This pawl stops a prosthetic finger from opening until a roller lifts it. Datum: the pawl's own 5 mm axle; x forward, z up.

- Ratchet: centre at (−6.5, 13); tip radius 11, root radius 10.45, pitch 4.5°, radial tooth faces. Contact lies at −103° round the ratchet, measured from x. One tooth pushes with up to 250 N, and that load must not throw the pawl out.
- Spring: 2.5 mm outside, 0.3 mm wire, axis at z −4.8. It presses backward, between x 6.8 and the pawl at x 1.8.
- Release roller: 4.6 mm across, at rest at (−18.3, 13.2). It moves 1.6 mm backward and must by then have freed the tooth completely.
- Width available: 3.3 mm, beside a second pawl.
- Greased, but exposed to water; 90,000 operations.
- 10,000 pieces a year.

The tooth is tiny and heavily loaded, and the outline wraps round a ratchet. At 10,000 a year I choose metal injection moulding in 420 stainless, hardened: it forms the whole profile at once and resists both wear and water.

The pawl is 3.2 mm thick. Its tooth is 0.74 mm thick where it leaves the body and 0.72 mm high, so 250 N on its tip gives 250 × 0.72 × 6 / (3.2 × 0.74²) = about 615 MPa, half of what the hardened steel bears.

The tooth sits 9 mm behind the axle and works in compression. The line of force passes about 0.5 mm from the axle, on the side that turns the tooth into the ratchet, so load seats it.

A tail runs round the ratchet and ends in an upright hook, 0.2 mm behind the roller. The roller's remaining 1.4 mm, 13 mm above the axle, turns the pawl by 6 degrees. That lowers the tooth by nearly 1 mm, about twice its engagement. A heel below the axle carries a 1.8 mm pip for the spring.

CAD program (OpenSCAD, mm):

```openscad
// Pawl.

$fn = 96;

DIGIT_AXIS = [18, 1.5];
PAWL_AXIS = [24.5, -11.5];
AXLE_D = 5;
GROUND_PLAY = 0.04;  // of ratchets and pawls on their axles
TOOTH_TIP_R = 11;
TOOTH_ROOT_R = 10.45;
TOOTH_PITCH = 4.5;
TOOTH_LAND = 1.2;
RATCHET_ROOM_R = TOOTH_TIP_R + 0.25;
LONG_PAWL = -103;  // where its tooth bears, undercut by 2.5 degrees so that the load seats it
PAWL_W = 3.2;
PAWL_BOSS_R = 3.3;
TOOTH_CLEAR = 0.08;  // under the tooth
BACKLASH = 0.1;  // in degrees behind it
HEEL_L = 6.4;
HEEL_W = 3;
PIP_D = 1.8;
PIP_L = 2.4;
HOOK_RUN = [2.9, -1.6];  // the hook's upright face runs so far above and below the trip pin, behind its roller
TRIP_GAP = 0.2;
PAWL_THROAT = [-2, 4];  // the arm lies round the ratchet from the one to the other
PAWL_CROOK = [-15.5, 7.5];
PAWL_BACK = [[-3.4, -3, 3], [-11.5, -0.3, 12], [-18, 4.2, 12], [-22.6, 9.6, 6], [-22.4, 16.1, 0.8]];
PAWL_SPRING_X = 26.3;
PAWL_SPRING_Z = -16.3;
TRIP_PIN = [6.2, 1.7];
ROLLER_D = 4.6;

bore = AXLE_D + GROUND_PLAY;
seat = PAWL_SPRING_X - PAWL_AXIS[0];
eps = 0.5;

function polar(radius, angle, about = [0, 0]) = about + radius * [cos(angle), sin(angle)];

function xy(c) = [c[0], c[1]];
function unit(v) = v / norm(v);

// The arc of radius r that rounds corner p between its neighbours.
function corner_arc(before, p, after, r, steps = 12) =
    let (
        a = unit(before - p),
        b = unit(after - p),
        half = acos(a * b) / 2,
        centre = p + unit(a + b) * r / sin(half),
        start = p + a * r / tan(half) - centre,
        from = atan2(start[1], start[0]),
        sweep = sign(cross(-a, b)) * (180 - 2 * half)
    )
    [for (i = [0:steps]) polar(r, from + sweep * i / steps, centre)];

// A polygon through corners [u, v] or [u, v, radius].
module outline(corners) {
    n = len(corners);
    polygon([
        for (i = [0:n - 1])
            each len(corners[i]) > 2
                ? corner_arc(xy(corners[(i + n - 1) % n]), xy(corners[i]), xy(corners[(i + 1) % n]), corners[i][2])
                : [corners[i]]
    ]);
}

// About its own axis: the tooth at that angle round the ratchet, the heel for the spring, and the hook on which the trip roller runs.
module pawl_profile(angle) {
    hub = DIGIT_AXIS - PAWL_AXIS;
    pin = TRIP_PIN - PAWL_AXIS;
    tip = TOOTH_ROOT_R + TOOTH_CLEAR;
    foot = RATCHET_ROOM_R + 0.2;
    tooth = [
        for (p = [[foot, 0], [tip, 0], [tip, TOOTH_LAND], [foot, TOOTH_PITCH]])
            polar(p[0], angle + BACKLASH + p[1], hub)
    ];
    heel = [[seat, 0], [seat, -HEEL_L, 0.3], [seat - HEEL_W, -HEEL_L, 1.5]];
    hook_x = pin[0] - ROLLER_D / 2 - TRIP_GAP;
    hook = [[hook_x, pin[1] + HOOK_RUN[0], 0.4], [hook_x, pin[1] + HOOK_RUN[1], 1.5]];

    difference() {
        union() {
            outline(concat([PAWL_THROAT], heel, PAWL_BACK, hook, [PAWL_CROOK]));
            circle(PAWL_BOSS_R);
        }
        translate(hub) circle(RATCHET_ROOM_R, $fn = 360);
    }
    polygon(tooth);
}

// The pip that holds the spring, rooted in the heel.
module pip() {
    rotate_extrude()
        polygon([[0, -eps], [PIP_D / 2, -eps], [PIP_D / 2, 0], [PIP_D / 2 - 0.2, PIP_L], [0, PIP_L]]);
}

module pawl(angle) {
    difference() {
        union() {
            rotate([90, 0, 0])
                linear_extrude(PAWL_W, center = true)
                    pawl_profile(angle);
            translate([seat, 0, PAWL_SPRING_Z - PAWL_AXIS[1]])
                rotate([0, 90, 0])
                    pip();
        }
        rotate([90, 0, 0])
            cylinder(d = bore, h = 2 * PAWL_W, center = true);
    }
}

pawl(LONG_PAWL);
```
